We need 20,000 bushes a year to guide the moving stem of a sealed switching bottle and keep it from twisting its bellows. The datum is the underside of a steel ring at the bottle's foot; sizes in mm, contacts shut.

- Ring: bore 34, 4 thick; four M3 threads on a 40 circle, 45° from the keyway, within 0.25°
- Stem: 28 across; keyway 6 wide, 2.5 deep, open at the foot, ending 51.35 up
- Stem's collar: 59.35 up
- Bellows: bore 37, from 4.2 up, air inside
- Spanner flats: 2.65 to 11.65 down; keep the lowest 7 free

The stem drops up to 13.5 at 2 m/s, 25,000 times; stop it at 14. Twist stays under 1°. A spanner may slip at 25 N m, or a hand put 250 N any way on the stem's end, 40.65 down. Expect 115 °C, dust and condensation. The bush goes on last, from below.

The bush must run close on the stem, yet fit inside the bellows. Glass-filled PBT takes up little water, so condensation won't close the fit, and it bears 115 °C. It is injection-moulded, then land and key are broached: 0.5° of draft would open the 34.3 long land by 0.6, and I want only 0.1 of play.

The tube is 33.7 across at its seat and tapers upwards. Its top, 45.35 up, stops the collar at 14. The 5.9 key ends at 35, clear of the keyway's end at full travel.

The screw slots are 3.2 across but 3.6 radially, to allow for shrinkage. Twist is 0.2° at the key, 0.3° at the screws and 0.25° from the keyway's setting, about 0.75°; the stem's side play can add 0.2°. If the spanner slips, 25 N m at 12.7 puts 2,000 N on 68 mm² of key, 29 MPa, to be tested hot, as is the 250 N push.

Three vents release the bellows' air.

The part in build123d (millimetres):

```python
"""Guide bush. The flange's seat lies on z = 0. The key keeps the stem from twisting the bellows, and the screws' shanks keep the bush from turning."""

from math import radians, tan
from build123d import *

MID_Z = 125  # the joint between the bottle's two ceramics, above the stem's end (not above the seat)
TOUCH_Z = 131  # where the contacts meet, above the stem's end
GAP, OVERTRAVEL = 12, 2
STROKE = GAP + OVERTRAVEL
FOIL_T = 0.1
CERAMIC_L = 70
CUP_H = 11
FLANGE_T = 0.5
COLLAR_TO = 31
STEM_D = 28
KEYWAY_W = 6
KEYWAY_DEPTH = 2.5
RING_BORE = 34
RING_T = 2.8
GUIDE_FLANGE_D, GUIDE_FLANGE_T, KEY_TOP, RELIEF_D, DRAFT = 50, 2.3, 32, 28.8, 0.5
LEAD_ANGLE, KEY_NOSE = 30, 3
GUIDE_PLAY, KEY_PLAY, MOULDED_PLAY = 0.1, 0.1, 0.3  # the first two are broached
VENTS, VENT_START, VENT_W, VENT_DEPTH = 3, 30, 5, 0.8
SCREWS = 4
SCREW_CIRCLE = 40
SCREW_START = 45
SCREW_HOLE_W, SCREW_HOLE_L = 3.2, 3.6  # close across (ISO 273 fine), longer radially for shrinkage and heat
CERAMIC_AT = FLANGE_T / 2 + FOIL_T  # from MID_Z, as are the next two
RIM_AT = CERAMIC_AT + CERAMIC_L + FOIL_T
CUP_AT = RIM_AT + CUP_H
FLOOR_Z = MID_Z - CUP_AT  # the underside of the bottle's steel floor, above the stem's end, as is GUIDE_Z, the flange's seat
GUIDE_Z = FLOOR_Z - FOIL_T - RING_T
GUIDE_L = TOUCH_Z - COLLAR_TO - STROKE - GUIDE_Z  # its top stops the stem's collar


def make_guide_bore(stock=0, draft=0):
    """A keyed land with a lead-in and a relief above it, and vents for the air in the bellows. As moulded, the land has stock and draft."""
    slope, land = tan(radians(LEAD_ANGLE)), (STEM_D + GUIDE_PLAY) / 2 - stock
    waist_z, lead = KEY_TOP - stock / slope, (RELIEF_D / 2 - land) / slope
    waist, down, up = Plane.XY.offset(waist_z), -waist_z - GUIDE_FLANGE_T, GUIDE_L - waist_z
    with BuildPart() as bore:
        for amount, taper in ((down, draft), (lead, LEAD_ANGLE)):
            with BuildSketch(waist):
                Circle(land)
            extrude(amount=amount, taper=-taper)
        with BuildSketch(waist.offset(lead)):
            Circle(RELIEF_D / 2)
        extrude(amount=up - lead, taper=-DRAFT)
        for amount, taper in ((down, draft), (KEY_TOP + KEY_NOSE - waist_z, LEAD_ANGLE)):
            with BuildSketch(waist):
                with Locations((0, STEM_D / 2 - KEYWAY_DEPTH + 2 * GUIDE_PLAY - stock)):
                    Rectangle(KEYWAY_W - KEY_PLAY + 2 * stock, KEYWAY_W + 2 * stock, align=(Align.CENTER, Align.MIN))
            extrude(amount=amount, taper=taper, mode=Mode.SUBTRACT)
        for amount in (up, down):
            with BuildSketch(waist):
                with PolarLocations(STEM_D / 2 + VENT_DEPTH, VENTS, VENT_START):
                    Rectangle(VENT_W, VENT_W, align=(Align.MAX, Align.CENTER))
            extrude(amount=amount, taper=-DRAFT)
    return bore.part


stock = 0
draft = 0

with BuildPart() as guide:
    with BuildSketch():
        Circle(GUIDE_FLANGE_D / 2)
        with PolarLocations(SCREW_CIRCLE / 2, SCREWS, SCREW_START):
            SlotOverall(SCREW_HOLE_L, SCREW_HOLE_W, mode=Mode.SUBTRACT)
    extrude(amount=-GUIDE_FLANGE_T)
    with BuildSketch():
        Circle((RING_BORE - MOULDED_PLAY) / 2)
    extrude(amount=GUIDE_L, taper=DRAFT)
    add(make_guide_bore(stock, draft), mode=Mode.SUBTRACT)

result = guide.part
```
